This is the front end of a servo motor. It bolts to the gearbox and carries the main bearing. Datum: mounting face z = 0, rearward positive.
- Gearbox: IEC FF115, spigot 95 mm and 3 high, four M8 on a 115 mm circle at the corners. A hub on the shaft reaches back to z = −0.5.
- Shaft seal 35 x 6 mm, ahead of the bearing.
- Bearing 47 x 14 mm, front at z = 9. A clamping plate behind it takes three M3 screws from the front, at radius 30, 0/120/240°. Copper sealing washers, 6 x 0.5 mm, under their heads keep the oil out.
- Housing: face at z = 13.5, bore 90 H7 and 7 deep, O-ring 87 x 1.5, four M4 screws from the front at radius 51, at 34° and every 90°, heads 7 x 4 mm below the face.
- Loads: 800 N across the bearing, 150 N along it toward the rear, 18.5 N m.
- IP65, with oil in front. Five-year run of 2,000 a year.

Hub, pilot, bosses and ribs in one piece suit a die casting. Ten thousand pieces carry the die, and seats, faces, outline and holes are machined. The alloy is A380.

A recess 77 mm wide drops the front to z = 0.5, which clears the gearbox hub by 1 mm. Behind it a 3 mm web carries the bearing hub, stiffened by six ribs 2.4 mm thick. Small cores lighten the hub under the bearing. The corners are pocketed but stay solid round the M8 and M4 holes.

The hub ends at z = 22.8 and the bearing at 23, so the clamping plate bears on the bearing and not on the casting. The pilot is turned to 90 js7 to centre the shaft in the housing. Its O-ring groove, 87.6 mm at the floor, squeezes the cord by 0.3 mm. The M4 counterbores are 5 mm deep, so the heads lie 1 mm below the mounting face.

The part in CadQuery (millimetres):

```python
"""Flange."""

import math
import cadquery as cq

FRAME = 97
FLANGE_T = 13.5
FLANGE_CORNER_D = 130
EDGE_R, EDGE_BREAK = 1, 0.4
RELIEF_D = 111
SCOOP_D = 16  # stays solid under the head of an M8 mounting bolt
SCOOP_R = 56.5
LEAD_IN = 0.5
CORNERS = (45, 135, 225, 315)
SPIGOT_D = 95
SPIGOT_H = 3
BOLT_CIRCLE = 115
BOLT_HOLE = 9
RECESS_D = 77
RECESS_Z = 0.5
RECESS_SLOPE, RECESS_R = 1.5, 2
M3_CLEAR, M4_CLEAR = 3.4, 4.5
TIE_R = 51
TIE_ANGLES = [corner - 11 for corner in CORNERS]
TIE_BORE = 7.5
TIE_SEAT_Z = 5
PILOT_BORE = 90
PILOT_D = PILOT_BORE  # js7 in H7, a transition fit that centres the shaft in the housing
PILOT_ID = 84.6
PILOT_L = 6.5
O_GROOVE_D, O_GROOVE_W, O_GROOVE_AT = 87.6, 2, 2
DRAFT = math.tan(math.radians(2))
CAST_R, CORE_TIP_R = 1.5, 0.6
RIB_T = 2.4
RIB_ANGLES = range(0, 360, 60)
FLANGE_WALL_Z = 3.5
FLANGE_HUB_D = 53
FLANGE_RIB_Z = 14
HUB_CORE_D, HUB_CORE_R, HUB_CORES = 3, 20.7, 18  # lighten the hub under the bearing
POCKET_WALL, POCKET_R, POCKET_DRAFT = 2, 1.25, 1.5
POCKET_GAP = 33  # the middle of each side stays solid
TIE_BOSS_D = 10.5
BOSS_D = 8
SEAL_OD = 35
SEAL_DEPTH = 6.8
SEAL_LIP_D = 31
FRONT_BEARING = (20, 28.6, 47, 14)  # 6204: bore, inner ring, outside, width
FRONT_BEARING_Z = 9
SEAT_PLAY = 0.01  # H6 bores, k5 journals
PLATE_Z = FRONT_BEARING_Z + FRONT_BEARING[3]
PLATE_NIP = 0.2  # the plate bears on the outer ring, also on one that is 0.12 under width
PLATE_SCREW_R = 30
PLATE_SCREW_ANGLES = (0, 120, 240)
PLATE_SCREW_BORE = 6.5
PLATE_SCREW_SEAT_Z = 6.5


def polar(r, angle):
    return r * math.cos(math.radians(angle)), r * math.sin(math.radians(angle))


def around(r, angles):
    return [polar(r, angle) for angle in angles]


def turned(corners):
    """A solid turned about z from corners (r, z), or (r, z, radius) where they are rounded."""
    sketch = cq.Sketch().polygon([corner[:2] for corner in [*corners, corners[0]]])
    for x, y, radius in (corner for corner in corners if len(corner) == 3):
        sketch = sketch.reset().vertices(cq.selectors.NearestToPointSelector((x, y, 0))).fillet(radius)
    return cq.Workplane("XZ").placeSketch(sketch).revolve(360, (0, 0, 0), (0, 1, 0))


def bore(profile):
    """The room inside a turned profile."""
    return turned([(0, profile[0][1]), *profile, (0, profile[-1][1])])


def pin(d, z0, z1, *tip_radius):
    """A cone that is d across at z0 and widens by the draft toward z1."""
    return bore([(d / 2, z0, *tip_radius), (d / 2 + DRAFT * abs(z1 - z0), z1)])


def copies(part, points):
    shape = part.val()
    return cq.Workplane("XY").pushPoints(points).eachpoint(lambda loc: shape.moved(loc), True)


def rib(r0, r1, floor, top):
    half, root = RIB_T / 2, RIB_T / 2 + DRAFT * (top - floor)
    return (
        cq.Workplane("YZ", origin=(r0, 0, 0))
        .polyline([(-root, floor), (root, floor), (half, top), (-half, top)])
        .close()
        .extrude(r1 - r0)
    )


def pilot(z):
    """Outside of a pilot with its O-ring groove, from its root on the face at z to its tip."""
    r, floor = PILOT_D / 2, O_GROOVE_D / 2
    steps = [
        (r, 0),
        (r, O_GROOVE_AT),
        (floor, O_GROOVE_AT),
        (floor, O_GROOVE_AT + O_GROOVE_W),
        (r, O_GROOVE_AT + O_GROOVE_W),
        (r, PILOT_L - LEAD_IN),
        (r - LEAD_IN, PILOT_L),
    ]
    return [(radius, z + along) for radius, along in steps]


HUB_Z = PLATE_Z - PLATE_NIP
FRONT_SEAT_R = (FRONT_BEARING[2] + SEAT_PLAY) / 2
FLANGE_SPIGOT = [(SPIGOT_D / 2 - LEAD_IN, -SPIGOT_H), (SPIGOT_D / 2, LEAD_IN - SPIGOT_H), (SPIGOT_D / 2, 0)]
FLANGE_RECESS = [(RECESS_D / 2, -SPIGOT_H), (RECESS_D / 2 - RECESS_SLOPE, RECESS_Z, RECESS_R)]
FLANGE_SEAL_SEAT = [
    (SEAL_OD / 2 + 0.3, RECESS_Z),
    (SEAL_OD / 2, RECESS_Z + 0.8),
    (SEAL_OD / 2, RECESS_Z + SEAL_DEPTH),
    (SEAL_LIP_D / 2, RECESS_Z + SEAL_DEPTH),
    (SEAL_LIP_D / 2, FRONT_BEARING_Z),
]
FLANGE_BEARING_SEAT = [(FRONT_SEAT_R + LEAD_IN, HUB_Z), (FRONT_SEAT_R, HUB_Z - LEAD_IN), (FRONT_SEAT_R, FRONT_BEARING_Z)]


def corner_pockets(corner_d, inner_d, mouth, floor):
    """Pockets in a casting's corners, between its walls and round the bosses that stay solid."""
    plan = (
        cq.Sketch()
        .rect(FRAME - 2 * POCKET_WALL, FRAME - 2 * POCKET_WALL)
        .circle(corner_d / 2 - POCKET_WALL, mode="i")
        .circle(inner_d / 2, mode="s")
        .parray(FRAME / 2, 0, 360, 4)
        .rect(FRAME / 4, POCKET_GAP, mode="s")
        .reset()
        .parray(SCOOP_R, CORNERS[0], 360, 4)
        .circle(SCOOP_D / 2, mode="s")
        .reset()
        .parray(TIE_R, TIE_ANGLES[0], 360, 4)
        .circle(TIE_BOSS_D / 2, mode="s")
        .reset()
        .vertices()
        .fillet(POCKET_R)
    )
    return (
        cq.Workplane("XY", origin=(0, 0, mouth))
        .placeSketch(plan)
        .extrude(floor - mouth, taper=POCKET_DRAFT)
        .faces("<Z")
        .edges()
        .fillet(CORE_TIP_R)
    )


def flange_room():
    """The cored back of the flange: all between hub and pilot but ribs and bosses, and the corners round their holes."""
    top = PLATE_Z + 1
    room = turned([
        (FLANGE_HUB_D / 2, top),
        (FLANGE_HUB_D / 2 + DRAFT * (top - FLANGE_WALL_Z), FLANGE_WALL_Z, CAST_R),
        (PILOT_ID / 2 - DRAFT * (FLANGE_T + PILOT_L - FLANGE_WALL_Z), FLANGE_WALL_Z, CAST_R),
        (PILOT_ID / 2 + DRAFT * (top - FLANGE_T - PILOT_L), top),
    ])
    web = rib(FLANGE_HUB_D / 2 - 1, PILOT_ID / 2 + 1, FLANGE_WALL_Z - 1, FLANGE_RIB_Z)
    for angle in RIB_ANGLES:
        room = room.cut(web.rotate((0, 0, 0), (0, 0, 1), angle))
    boss = pin(BOSS_D, top + 1, FLANGE_WALL_Z - 1)
    for r in (PLATE_SCREW_R, FLANGE_HUB_D / 2):
        room = room.cut(copies(boss, around(r, PLATE_SCREW_ANGLES)))
    core = pin(HUB_CORE_D, FLANGE_WALL_Z, FRONT_BEARING_Z + 1, CORE_TIP_R)
    room = room.union(copies(core, around(HUB_CORE_R, range(0, 360, 360 // HUB_CORES))))
    return room.union(corner_pockets(RELIEF_D + POCKET_WALL, PILOT_BORE + POCKET_WALL, FLANGE_T + 1, FLANGE_WALL_Z))


# The square of the frame, with its corners cut to a circle.
frame_outline = cq.Sketch().rect(FRAME, FRAME).circle(FLANGE_CORNER_D / 2, mode="i").vertices().fillet(EDGE_R)

flange = (
    cq.Workplane("XY")
    .placeSketch(frame_outline)
    .extrude(FLANGE_T)
    .faces("<Z")
    .edges()
    .chamfer(EDGE_BREAK)
    .union(bore(FLANGE_SPIGOT))
    .union(bore(pilot(FLANGE_T)))
    .union(
        cq.Workplane("XY", origin=(0, 0, FLANGE_T))
        .circle(PLATE_SCREW_R + BOSS_D / 2 + 2)
        .extrude(HUB_Z - FLANGE_T)
    )
    .cut(flange_room())
)
for profile in (FLANGE_RECESS, FLANGE_SEAL_SEAT, FLANGE_BEARING_SEAT):
    flange = flange.cut(bore(profile))

# The holes are sunk from the front, where x and y change places.
flange = (
    flange.copyWorkplane(cq.Workplane("YX"))
    .pushPoints([(y, x) for x, y in around(BOLT_CIRCLE / 2, CORNERS)])
    .cskHole(BOLT_HOLE, BOLT_HOLE + 2 * EDGE_BREAK, 90)
    .copyWorkplane(cq.Workplane("YX", origin=(0, 0, -SPIGOT_H)))
    .pushPoints([(y, x) for x, y in around(TIE_R, TIE_ANGLES)])
    .cboreHole(M4_CLEAR, TIE_BORE, SPIGOT_H + TIE_SEAT_Z)
    .copyWorkplane(cq.Workplane("YX", origin=(0, 0, -SPIGOT_H)))
    .pushPoints([(y, x) for x, y in around(PLATE_SCREW_R, PLATE_SCREW_ANGLES)])
    .cboreHole(M3_CLEAR, PLATE_SCREW_BORE, SPIGOT_H + PLATE_SCREW_SEAT_Z)
)

result = flange
```
